The needle head of a surgical robot hangs on a round steel neck. Where the neck enters the head's plastic shell, an open ring-shaped gap would let splashes in and looks unfinished. This part covers it.

- Neck: 34 mm in diameter, upright.
- Opening in the shell: 36 mm, in a top face that is nearly flat behind the neck (height 0) and falls away in front, to about 2 mm lower at 25 mm from the neck's axis.
- It goes on from the neck's upper end before the head is hung up, and never comes off.
- Room: 60 mm in diameter, up to 25 mm high; screw heads and two flexible lines lie beyond.
- No load but its own weight and a cleaning cloth.
- Saline and disinfectant.
- 50 a year.

A turned ring does this in one set-up, and at this number a mould would never pay. I take 6061-T6, painted except where it is glued.

The bore is 34.06 mm, which leaves 0.03 mm all round for adhesive, so no screw is needed. The foot is 50 mm across. It overlaps the 36 mm opening by 7 mm on every side and hides small errors in the shell's position. But the foot is flat and the shell falls away in front: there its edge stands about 2 mm clear, and the collar alone doesn't keep splashes out. So I seal it with a bead of neutral-cure silicone, laid all round once the shell is closed. It is 2 mm high in front and runs out behind to a thin line in the chamfer of the foot's edge. It is cut when the shell comes off, and laid afresh when the shell is closed again. As it belongs to the fitting, the model below holds only the collar.

The collar is 18 mm high, which gives the adhesive a long grip and keeps the ring square to the neck. Its lowest 6 mm are straight, the next 6 mm taper, and the top is 42 mm across. A cloth runs down the taper without catching. The sharp corners are broken by 0.4 mm.

The model, in build123d:

```python
"""Neck collar, upright. z = 0 is the neck's upper end, 45 mm above the shell's top face (the brief's height 0)."""

import math
from build123d import *

GLUE = 0.06
NECK_D = 34
NECK_COLLAR = (50, 42, -45, -27)  # diameters and heights of its foot and top


def broken(profile, edge=0.4):
    """A half section (radius, z; anticlockwise) with its square outside corners chamfered."""
    out = []
    for a, b, c in zip([profile[-1], *profile], profile, [*profile[1:], profile[0]]):
        la, lc = math.dist(a, b), math.dist(b, c)
        if b[0] and (b[0] - a[0]) * (c[1] - b[1]) - (b[1] - a[1]) * (c[0] - b[0]) > 0.99 * la * lc and min(la, lc) > 2.2 * edge:
            out += [tuple(q + (p - q) * edge / length for p, q in zip(end, b)) for end, length in ((a, la), (c, lc))]
        else:
            out.append(b)
    return out


def half_section(profile):
    with BuildSketch(Plane.XZ) as section:
        Polygon(*profile, align=None)
    return section.sketch


def neck_collar_section():
    foot_d, top_d, foot, top = NECK_COLLAR
    return broken([((NECK_D + GLUE) / 2, foot), (foot_d / 2, foot), (foot_d / 2, foot + 6), (top_d / 2, top - 6), (top_d / 2, top), ((NECK_D + GLUE) / 2, top)])


# The silicone bead under the foot is laid once the shell is closed, and isn't drawn.
with BuildPart() as collar:
    revolve(half_section(neck_collar_section()), Axis.Z)

result = collar.part
```
